The tool flange of a robot turns in a front housing on the wrist. Positions run forward from the wrist centre along the flange's axis.

- Wrist body, aluminium: front face at 59.5 mm, 87 mm across, with a 63 mm bore behind it and twelve M4 threads on a 78 mm circle. A 0.5 mm shim on the face sets the gears inside.
- Rear bearing 25 × 47 × 12 at 34.5 to 46.5 mm; a gear ends at 34 mm.
- Front bearing 40 × 62 × 12 at 66 to 78 mm. Between the two the shaft is up to 39 mm thick, widest at the front.
- Lip seal 60 × 70 × 7 at 82.5 to 89.5 mm.
- The tool is bolted on at 100 mm; stay behind it.
- Peak load: 150 N m bending, 80 N m about the axis.
- Coolant outside, oil inside. A mark must show the flange's zero.
- 1,000 a year.

Both bearings and the seal must share one axis, so one turned piece holds all three. The bearings' centres are only 31.5 mm apart, and 150 N m puts 4.8 kN on each. I choose C45: it grows with the bearing rings when warm, so 0.02 mm of interference holds them. It also bears the 1.75 mm wall that is left between the seal's bore and the screw holes.

A 62.97 mm spigot reaches back into the wrist body to 34.5 mm and carries the rear bearing. Its O-ring groove, at 53 to 55 mm, keeps oil in and coolant out. The flange runs from 60 to 90 mm at the body's own 87 mm diameter. A web with a 41 mm bore gives the rear bearing its shoulder and opens toward the front one as the shaft thickens.

Twelve 4.5 mm holes run through the flange. The screw heads end 6 mm behind the tool's face. A small drilled spot on the rim marks zero. The piece is blackened.

The model, in OpenSCAD:

```openscad
// Wrist nose.

$fn = 192;
eps = 0.01;

CLEAR_4 = 4.5;
PRESS = 0.02;  // interference of a bearing ring on steel, or of one that is also clamped

WRIST_FACE = 59.5;
WRIST_NOSE_D = 87;
SHIM = 0.5;  // nominal; each is picked, in steps of 0.05, to set a mesh
MITRE_BACK = 34;

MITRE_BEARING = [25, 47, 12];
J6_BEARING = [40, 62, 12];
NOSE_START = WRIST_FACE + SHIM;
NOSE_END = 90;
J6_BEARING_X = 66;
WRIST_THROAT = 63;
NOSE_BOLTS = 12;
NOSE_BOLTS_D = 78;
MITRE_SEAT = [MITRE_BACK + SHIM, MITRE_BACK + SHIM + MITRE_BEARING[2]];
NOSE_SPIGOT = WRIST_THROAT - 0.03;

// (diameter, z)
NOSE_PROFILE = [
    [NOSE_SPIGOT - 1, MITRE_SEAT[0]],
    [NOSE_SPIGOT, MITRE_SEAT[0] + 1],
    [NOSE_SPIGOT, NOSE_START],
    [WRIST_NOSE_D, NOSE_START],
    [WRIST_NOSE_D, NOSE_END - 0.5],
    [WRIST_NOSE_D - 1, NOSE_END],
    [70.6, NOSE_END],
    [70, NOSE_END - 0.6],
    [70, 82.5],
    [63, 82.5],
    [J6_BEARING[1] - PRESS, 82],
    [J6_BEARING[1] - PRESS, J6_BEARING_X],
    [56, J6_BEARING_X],
    [56, 63],
    [41, 56],
    [41, MITRE_SEAT[1]],
    [MITRE_BEARING[1] - PRESS, MITRE_SEAT[1]],
    [MITRE_BEARING[1] - PRESS, MITRE_SEAT[0] + 0.5],
    [MITRE_BEARING[1] + 1, MITRE_SEAT[0]]
];

// O-ring groove on the spigot
GROOVE_CORD = 1.5;
GROOVE_INNER = WRIST_THROAT - 1.6 * GROOVE_CORD;
GROOVE_WIDTH = 1.4 * GROOVE_CORD;
GROOVE_Z = 55;  // its upper wall

MARK_D = 3;
MARK_DEPTH = 3;
MARK_POINT = 0.3 * MARK_D;

module nose_body() {
    rotate_extrude()
        difference() {
            polygon([for (p = NOSE_PROFILE) [p[0] / 2, p[1]]]);
            translate([GROOVE_INNER / 2, GROOVE_Z - GROOVE_WIDTH])
                square([GROOVE_CORD * 2, GROOVE_WIDTH]);
        }
}

module nose_holes() {
    for (k = [0 : NOSE_BOLTS - 1])
        rotate([0, 0, 15 + 360 * k / NOSE_BOLTS])
            translate([NOSE_BOLTS_D / 2, 0, NOSE_START - eps])
                cylinder(d = CLEAR_4, h = NOSE_END - NOSE_START + 2 * eps);
}

// at the flange's zero, the pin hole in its face stands in line with this mark
module nose_mark() {
    translate([0, WRIST_NOSE_D / 2, NOSE_END - 4])
        rotate([-90, 0, 0])
            rotate_extrude()
                polygon([
                    [0, 1],
                    [0, -MARK_DEPTH - MARK_POINT],
                    [MARK_D / 2, -MARK_DEPTH],
                    [MARK_D / 2, 1]
                ]);
}

difference() {
    nose_body();
    nose_holes();
    nose_mark();
}
```
